At the lower end of a syringe lift, a toothed belt 6 mm wide and about 1.5 mm thick turns back round an idler, teeth inward. The idler runs on one 624 ball bearing (4 x 13 x 5 mm), which an M4 screw with an 8 mm head clamps from the front against a 6.5 mm spacer on a steel slide. The bearing lies from 2.5 to 7.5 mm in front of the slide, and the belt's middle 5 mm in front of it. The belt's tooth tips must leave the wheel 9.3 mm beside its axis, nearly in line with the carriage's clamp. Each run pulls with up to 60 N, at up to 600 mm/s. The need is 600 a year.

The belt's run fixes the tread at 18.6 mm across. It is smooth, since an idler passes on no torque. At 600 mm/s it turns about ten times a second, and the two runs load the bearing with 120 N, which a 624 bears easily.

The bearing sits exactly under the belt's middle, so the pull doesn't tilt it. It drops in from the front, onto a lip 2 mm thick with a 10.6 mm hole that the spacer passes. The seat is 0.03 mm wider than the bearing, for retaining compound; a press fit could squeeze so small a race.

Flanges 1 mm thick stand 2.2 mm above the tread, higher than the belt, and leave it 7 mm of width. The wheel is 9 mm wide in all, which keeps 0.5 mm to the slide.

It is turned from aluminium bar, with tread and seat in one chucking so that the belt doesn't pulse. Black anodising hardens the tread against the teeth.

The part in CadQuery (millimetres):

```python
"""Lift idler. Its origin is on the axis in the belt's middle, 5 mm in front of the slide; z points to the front, away from the slide."""

import cadquery as cq

idler_bearing_size = (4, 13, 5)  # 624
pulley_half = 4.5
idler_flange_d = 23
idler_tread_d = 18.6
bond = 0.03  # play of seats that take retaining compound


def half_section(*corners):
    """The sketch (radius, z) of a round piece."""
    return cq.Workplane("XZ").polyline(corners).close()


flange, tread, bore, seat = idler_flange_d / 2, idler_tread_d / 2, (idler_bearing_size[1] + bond) / 2, -idler_bearing_size[2] / 2
idler = half_section((bore - 1.2, -pulley_half), (flange, -pulley_half), (flange, 1 - pulley_half), (tread, 1 - pulley_half), (tread, pulley_half - 1), (flange, pulley_half - 1),
                     (flange, pulley_half), (bore + 0.4, pulley_half), (bore, pulley_half - 0.4), (bore, seat), (bore - 1.2, seat)).revolve(360, (0, 0, 0), (0, 1, 0))

result = idler
```
